Job: insulate one end of a stator tooth and guide the coil over it. The motor runs on 200 V, and the part goes through a 130 °C cure.

The stack's end face is the datum for heights, the motor's axis for radii. The tooth is 16 mm wide, and its winding space runs from 53 to 71 mm from the axis. The sheets have a 3 mm hole at 75 mm on the tooth's centre line, and end at 81 mm. Film 0.5 mm thick lies on both flanks of the tooth and stands 2.5 mm past the stack.

Enamelled wire, 1.65 mm over all, crosses in four layers at 1.7 mm pitch. Its centre line must not bend tighter than 2.6 mm. At the rear end a circuit board lies 12 mm above the stack and rests on these parts. Identical teeth follow every 30°. Both ends of all twelve teeth need one: 120,000 a year.

For 120,000 a year with thin walls and a peg, injection moulding is the obvious route. Glass-filled PBT in a V0 grade insulates, resists flame and stays stiff through the cure. The mould parts at the face that lies on the stack.

A saddle as wide as the tooth carries the wire. Its flanks rise straight for 2.5 mm, so the film laps them and the wire has 3 mm of surface between it and the iron. Above that the edges are rounded to 1.75 mm, which bends the wire's centre line at 2.6 mm. The saddle ends 4.25 mm high and is hollow underneath, with 1.8 mm walls.

Two cheeks, 1.3 mm thick, keep the four layers in. They are 12 mm high, about 1 mm above the coil, and carry the board. The inner one is 26 mm wide, which leaves about 1.8 mm to its neighbour. An apron 0.9 mm thick lies on the yoke and holds the 2.9 mm peg.

The part in OpenSCAD (millimetres):

```openscad
// Tooth insulator.

$fn = 96;

TOOTH_W = 16;
SHOE_BACK = 53;
SLOT_FLOOR = 71;
PEG_AT = 75;
PEG_HOLE = 3;
PEG_L = 3.5;
LINER_LAP = 2.5;  // past each end of the stack, on the insulator: 3 mm of creepage from wire to iron
WIRE_PITCH = 1.7;
WIRE_BEND = 2.6;
SADDLE_H = LINER_LAP + WIRE_BEND - WIRE_PITCH / 2;
SADDLE_WALL = 1.8;
CHEEK_H = 12;
CHEEK_T = 1.3;
CHEEK_W = [26, 28];
APRON = [6.5, 0.9];

eps = 0.01;

function lean(depth, draft) = abs(depth) * tan(draft);

// Block with rounded upright corners, size and radius given at its foot, that narrows upward.
module rounded_block(size, radius, height, draft = 0) {
    hull()
        for (x = [-1, 1], y = [-1, 1])
            translate([x * (size[0] / 2 - radius), y * (size[1] / 2 - radius), 0])
                cylinder(h = height, r1 = radius, r2 = radius - lean(height, draft));
}

// Boss that has radius r at z = 0 and narrows downward; its root reaches eps above that.
module pin(r, depth, draft) {
    rotate_extrude()
        polygon([[0, -depth], [r - lean(depth, draft), -depth], [r, 0], [r, eps], [0, eps]]);
}

module saddle(length) {
    radius = SADDLE_H - LINER_LAP;
    rotate([90, 0, 90])
        linear_extrude(length)
            hull() {
                translate([-TOOTH_W / 2, 0])
                    square([TOOTH_W, LINER_LAP]);
                for (side = [-1, 1])
                    translate([side * (TOOTH_W / 2 - radius), LINER_LAP])
                        circle(radius);
            }
}

// Caps one end of a tooth: a saddle between two cheeks. They carry the slot's outline on, and the liners lap them.
module tooth_insulator() {
    length = SLOT_FLOOR - SHOE_BACK;
    cheek_x = [SHOE_BACK - CHEEK_T / 2, SLOT_FLOOR + CHEEK_T / 2];

    difference() {
        union() {
            translate([SHOE_BACK - 0.5, 0, 0])
                saddle(length + 1);
            for (i = [0, 1])
                translate([cheek_x[i], 0, 0])
                    rounded_block([CHEEK_T, CHEEK_W[i]], 0.4, CHEEK_H, 0.6);
            translate([SLOT_FLOOR + 0.5 + APRON[0] / 2, 0, 0])
                rounded_block([APRON[0], CHEEK_W[1] - 2], 1, APRON[1]);
        }
        translate([SHOE_BACK + length / 2, 0, -eps])
            rounded_block([length - 1, TOOTH_W - 2 * SADDLE_WALL], 1, SADDLE_H - SADDLE_WALL + eps, 2);
    }
    translate([PEG_AT, 0, 0])
        pin(PEG_HOLE / 2 - 0.05, PEG_L, 1);
}

tooth_insulator();
```
